- Clamps a plastic fork onto a slotted rail, anywhere along the rail's length. It is put in through the rail's mouth by hand.
- Datum: the inner face of the rail's lips; heights run outwards.
- Rail: lips 2.5 mm thick with a 7 mm gap; behind them a track 15.5 mm wide and 8 mm deep.
- Fork: from 2.5 to 5.2 mm, with a slot 7 mm wide.
- Nut: M6 × 1, from 5.2 to 11.2 mm, tightened clockwise. The knob over it is open at the top and ends at 17.2 mm; the screw must not stand out of it.
- Load: 780 N of tension at 1.5 N m on the nut. The screw must not turn with the nut, nor come out of the rail when the nut is slackened one turn.
- Dry indoor air.
- 80,000 a year.

The screw has to pass a 7 mm gap and then hold behind it, so the head is 15 × 6.5 mm: it enters lengthwise and turns across the track. Two opposite corners are fully round to let it turn clockwise; the other two, drawn sharp below but rounded by 0.5 mm on the finished screw, meet the track's walls about 6° past square.

A neck 6.5 mm square, drawn back between the lips, takes the nut's torque. At 3.5 mm long it fills the lips and enters the fork by 1 mm, so one slack turn leaves it keyed.

Each half of the head carries 390 N about 2.25 mm out from the neck. At 2.5 mm thick that bends it to 390 × 2.25 / (6.5 × 2.5² / 6) = 130 MPa, which low-carbon C10C stands.

At 80,000 a year the screw is cold headed and its thread rolled, then zinc plated against rust. The shank ends at 16 mm, inside the knob, with a chamfer to start the nut.

The part in CadQuery (millimetres):

```python
"""T-screw. The head bears on z = 0, the shank points to +z."""

import cadquery as cq

MOUTH_W = 7
TRACK_W = 15.5
THREAD_D = 6
SHANK_L = 16
HEAD_PLAY, HEAD_H = 0.5, 2.5
HEAD_L, HEAD_W = TRACK_W - HEAD_PLAY, MOUTH_W - HEAD_PLAY  # the neck is as wide as the head
NECK_L, NECK_CORNER_R = 3.5, 0.8
PIP_D, PIP_H = 4, 0.6
SHOULDER_R = 0.2
TIP_CHAMFER = 0.6


def head_outline():
    """Two corners are fully round, so that the head turns in the track the way a knob is tightened."""
    return (
        cq.Workplane("XY")
        .box(HEAD_L, HEAD_W, 2 * SHANK_L)
        .edges("(<X and >Y) or (>X and <Y)")
        .fillet(HEAD_W / 2)
    )


neck = cq.Workplane("XY").rect(HEAD_W, HEAD_W).extrude(NECK_L).edges("|Z").fillet(NECK_CORNER_R)
shank = cq.Workplane("XY").circle(THREAD_D / 2).extrude(SHANK_L)

neck_foot = cq.selectors.BoxSelector(
    (-HEAD_W, -HEAD_W, -0.1), (HEAD_W, HEAD_W, 0.1), boundingbox=True
)
shank_foot = cq.selectors.BoxSelector(
    (-THREAD_D / 2 - 0.1, -THREAD_D / 2 - 0.1, NECK_L - 0.1),
    (THREAD_D / 2 + 0.1, THREAD_D / 2 + 0.1, NECK_L + 0.1),
    boundingbox=True,
)

screw = (
    cq.Workplane("XY")
    .circle(HEAD_L)  # a disc, cut to the head's outline once the shoulders are rounded
    .extrude(-HEAD_H)
    .union(neck)
    .union(shank)
    .edges(neck_foot + shank_foot)
    .fillet(SHOULDER_R)
    .edges(">Z")
    .chamfer(TIP_CHAMFER)
    .intersect(head_outline())
)

pip = cq.Solid.makeCone(PIP_D / 2 - PIP_H, PIP_D / 2, PIP_H, pnt=cq.Vector(0, 0, -HEAD_H - PIP_H))

result = screw.union(cq.Workplane(obj=pip))
```
